This rim closes a racing quadcopter's body between a floor board and a top plate 8 mm above it, on their shared outline: measured from the crossing of the motor diagonals, x rearward, that has 19 mm radius pods about (±62.8, ±64.5), a 100 mm nose arc about (11, 0) and a 38 mm waist at x = 20. M2.5 screws come from above and below at (-57.8, ±81.8), (68.9, ±81.4), (-50, ±20.4) and (36.2, ±21.2), and 2.2 mm tapping screws from below at (-83.5, ±9) and (60.5, ±12). The top plate has 1.6 mm holes for locating pips at (-87, 0), (-79.6, ±49.8), (-51.3, ±50), (-10.2, ±19.4), (44.8, ±52.5) and (69.6, ±46.4). Grass enters round the motors but must not reach the electronics, which start 20 mm inboard of each axis and are fed by three 1.8 mm leads side by side; the floor board's micro-USB socket at the tail's centre and 1.1 mm aerials at (64.5, ±16) also need ways through, gates strike the rim daily, and 4,000 are wanted a year.

Daily knocks call for a tough plastic, and an outline this curved, with its bosses, suits one moulding in PA6. The rim is 2.0 mm thick at the floor and 1.7 mm at the top, because both faces have 1° of draft.

Eight 5.8 mm bosses have 3.4 mm holes right through for threaded brass bushes 8 mm long. The M2.5 screws then clamp plate and board on brass instead of crushing nylon. Four of the five 4.4 mm bosses take the tapping screws in 1.7 mm pilots.

A 1.5 mm rib crosses each arm 18.2 mm inboard of the motor axis, ahead of the electronics. Its notch, 9 mm wide and 3.6 mm high, passes the three leads, which span about 6 mm. Alone it would not keep grass out: the leads fill only about 8 of its 32 mm². The two 2 mm aerial notches at the tail are open round their leads too. So before the top plate goes on, all six are filled with neutral-cure silicone, right round the leads in them. The USB notch is open round its socket, which is only about 8 x 3 mm at the lip: that gap is filled too, wiped flush and with the socket's mouth kept clear. The rim has no spare notches, since an empty one would let grass straight in. The USB and aerial notches are also open at the floor, so the leads are laid first and the wall is lowered over them. The mould needs no slides for them either. Small pips stand along the top edge.

The model, in CadQuery:

```python
"""Wall."""

import math
import cadquery as cq

WALL_H = 8
DRAFT = 1
DIAGONAL, TRACK = 180, 129
MOTOR_X, MOTOR_Y = math.sqrt(DIAGONAL ** 2 - TRACK ** 2) / 2, TRACK / 2
FRONT_ARM, REAR_ARM = 74, 70
ARMS = {"front left": (-MOTOR_X, -MOTOR_Y, -FRONT_ARM), "front right": (-MOTOR_X, MOTOR_Y, FRONT_ARM),
        "rear right": (MOTOR_X, MOTOR_Y, REAR_ARM), "rear left": (MOTOR_X, -MOTOR_Y, -REAR_ARM)}
POD_R = 19
EAR_AT, EAR_R, EAR_BLEND = 18, 3.3, -4
NOSE_ARC, TAIL_ARC = (11, 0, 100), (66, 0, 6)
TAIL_COVE, REAR_COVE, FRONT_COVE = (80, 20, -17), (20, 37, -18), (-37.5, 38, -14)
TAIL_BLEND, REAR_BLEND, FRONT_BLEND, NOSE_BLEND = -45, -64, -32, -80
FRONT_BOLT, REAR_BOLT = (-50, 20.4), (36.2, 21.2)
PIP_AT, NOSE_PIP = [(-79.6, 49.8), (-51.3, 50), (-10.2, 19.4), (44.8, 52.5), (69.6, 46.4)], (-87, 0)
PIP_D = 1.2
PIP_H = 2
PIP_FOOT_D = 2.6
PLUG_BOSS_AT = (60.5, 12)
TAIL_BOSS_AT = (69, 0)
WALL_T, RIB_T, RIB_AT, BOSS_D, SMALL_BOSS_D, PILOT_D = 2, 1.5, 18.2, 5.8, 4.4, 1.7
LEAD_NOTCH, USB_NOTCH, AERIAL_NOTCH = (9, 3.6, 0.5), (9, 3.6, 0.5), (2, 2, 0.8)  # width, height, corner
TAIL_NOTCH_AT = (64.5, 16)
NOSE_SCREW_AT = (-83.5, 9)
BUSH_HOLE_D = 3.4


def both(*points):
    """Each point, and its twin on the other side."""
    return [(p[0], side * p[1]) for p in points for side in (1, -1)]


def polar(radius, angle, centre=(0, 0)):
    return (centre[0] + radius * math.cos(math.radians(angle)), centre[1] + radius * math.sin(math.radians(angle)))


def arm(name, z=0):
    """At a motor's axis, with x pointing out along its arm."""
    x, y, angle = ARMS[name]
    return cq.Location((x, y, z), (0, 0, angle))


def lean(height, angle=DRAFT):
    return height * math.tan(math.radians(angle))


EARS = [polar(EAR_AT, angle, (x, y)) for x, y, angle in ARMS.values()]
BOLTS = both(FRONT_BOLT, REAR_BOLT)
PIPS = [*both(*PIP_AT), NOSE_PIP]
TAPPING_SCREWS = both(NOSE_SCREW_AT, PLUG_BOSS_AT)


def heading(a, b):
    """The direction of the tangent that leaves arc a for arc b."""
    slope = max(-1, min(1, (b[2] - a[2]) / math.dist(a[:2], b[:2])))
    return math.atan2(b[1] - a[1], b[0] - a[0]) - math.asin(round(slope, 12))


def sweep_of(arc, start, end):
    return (end - start) % math.tau if arc[2] > 0 else -((start - end) % math.tau)


def on_arc(arc, way, inset=0):
    return (arc[0] + (arc[2] - inset) * math.sin(way), arc[1] - (arc[2] - inset) * math.cos(way))


def blend(a, radius, b):
    """The arc of that radius which runs smoothly from arc a into arc b."""
    ra, rb, far = abs(a[2] - radius), abs(b[2] - radius), math.dist(a[:2], b[:2])
    toward = math.degrees(math.atan2(b[1] - a[1], b[0] - a[0]))
    swing = math.degrees(math.acos((ra ** 2 + far ** 2 - rb ** 2) / (2 * ra * far)))
    arcs = [(*polar(ra, toward + side * swing, a), radius) for side in (1, -1)]
    return min(arcs, key=lambda c: abs(sweep_of(c, heading(a, c), heading(c, b))))


def body_arcs():
    """The body's outline, anticlockwise from the tail."""
    def pod(name):
        x, y, angle = ARMS[name]
        return [(x, y, POD_R), EAR_BLEND, (*polar(EAR_AT, angle, (x, y)), EAR_R), EAR_BLEND, (x, y, POD_R)]
    half = [TAIL_COVE, TAIL_BLEND, *pod("rear right"), REAR_BLEND, REAR_COVE, FRONT_COVE, FRONT_BLEND, *pod("front right"), NOSE_BLEND, NOSE_ARC]
    half = [c if isinstance(c, tuple) else blend(half[k - 1], c, half[k + 1]) for k, c in enumerate(half)]
    return [TAIL_ARC, *half, *((x, -y, r) for x, y, r in half[-2::-1])]


def body_outline(inset=0, z=0):
    arcs = body_arcs()
    ways = [heading(a, b) for a, b in zip(arcs, arcs[1:] + arcs[:1])]
    outline = cq.Workplane("XY", origin=(0, 0, z)).moveTo(*on_arc(arcs[0], ways[-1], inset))
    for k, arc in enumerate(arcs):
        end = on_arc(arc, ways[k], inset)
        middle = on_arc(arc, ways[k - 1] + sweep_of(arc, ways[k - 1], ways[k]) / 2, inset)
        outline = outline.threePointArc(middle, end)
        onward = on_arc(arcs[(k + 1) % len(arcs)], ways[k], inset)
        if math.dist(end, onward) > 0.01:
            outline = outline.lineTo(*onward)
    return outline.close()


def cones(places, bottom_r, top_r, height):
    """A cone standing on each place."""
    cone = cq.Solid.makeCone(bottom_r, top_r, height)
    return cq.Workplane("XY").pushPoints(places).eachpoint(lambda loc: cone.moved(loc), True)


def wall_notches():
    """Ways under the wall and its ribs, for the motor leads, the USB socket and the aerials. Silicone fills the gaps round these at assembly."""
    notches = [*((arm(name) * cq.Location((-RIB_AT, 0, 0)), RIB_T + 2, LEAD_NOTCH) for name in ARMS),
               (cq.Location((*TAIL_BOSS_AT, 0)), 10, USB_NOTCH),
               *((cq.Location((x - 2, y, 0)), 6, AERIAL_NOTCH) for x, y in both(TAIL_NOTCH_AT))]
    steel = cq.Workplane("XY")
    for place, length, (width, height, corner) in notches:
        top = width / 2 - lean(height, 3)
        notch = (
            cq.Workplane("YZ", origin=(-length / 2, 0, 0))
            .polyline([(width / 2, 0), (top, height), (-top, height), (-width / 2, 0)])
            .close()
            .extrude(length)
            .edges("|X and >Z")
            .fillet(corner)
        )
        steel = steel.union(notch.val().moved(place))
    return steel


slim = lean(WALL_H)

ribs = (
    cq.Workplane("XY")
    .pushPoints([(x + math.copysign(3, x), y) for x, y in both(PLUG_BOSS_AT, NOSE_SCREW_AT)])
    .rect(6, RIB_T)
    .extrude(WALL_H, taper=DRAFT)
)
for name in ARMS:
    place = arm(name) * cq.Location((-RIB_AT, 0, 0))
    ribs = ribs.union(cq.Workplane(cq.Plane(place)).rect(RIB_T, 2 * POD_R).extrude(WALL_H, taper=DRAFT))
for bolt, cove in ((FRONT_BOLT, FRONT_COVE), (REAR_BOLT, REAR_COVE)):
    for (x, y), (cx, cy) in zip(both(bolt), both(cove)):
        place = cq.Location((x, y, 0), (0, 0, math.degrees(math.atan2(cy - y, cx - x))))
        ribs = ribs.union(
            cq.Workplane(cq.Plane(place)).center(4, 0).rect(8, 2 * RIB_T).extrude(WALL_H, taper=DRAFT)
        )
ribs = ribs.intersect(body_outline(WALL_T / 2).extrude(WALL_H))

outside = cq.Solid.makeLoft([body_outline().val(), body_outline(slim, WALL_H).val()], True)
inside = cq.Solid.makeLoft([body_outline(WALL_T).val(), body_outline(WALL_T - slim, WALL_H).val()], True)
wall = cq.Workplane(obj=outside).cut(cq.Workplane(obj=inside)).union(ribs)
for places, d in ((EARS + BOLTS, BOSS_D), ([*TAPPING_SCREWS, TAIL_BOSS_AT], SMALL_BOSS_D), (PIPS, PIP_FOOT_D)):
    wall = wall.union(cones(places, d / 2, d / 2 - slim, WALL_H))
wall = wall.union(cones([(x, y, WALL_H) for x, y in PIPS], PIP_D / 2, PIP_D / 2 - lean(PIP_H, 3), PIP_H))
for places, d in ((EARS + BOLTS, BUSH_HOLE_D), ([*TAPPING_SCREWS, TAIL_BOSS_AT], PILOT_D)):
    wall = wall.cut(cq.Workplane("XY").pushPoints(places).circle(d / 2).extrude(WALL_H))
wall = wall.cut(wall_notches())

result = wall
```
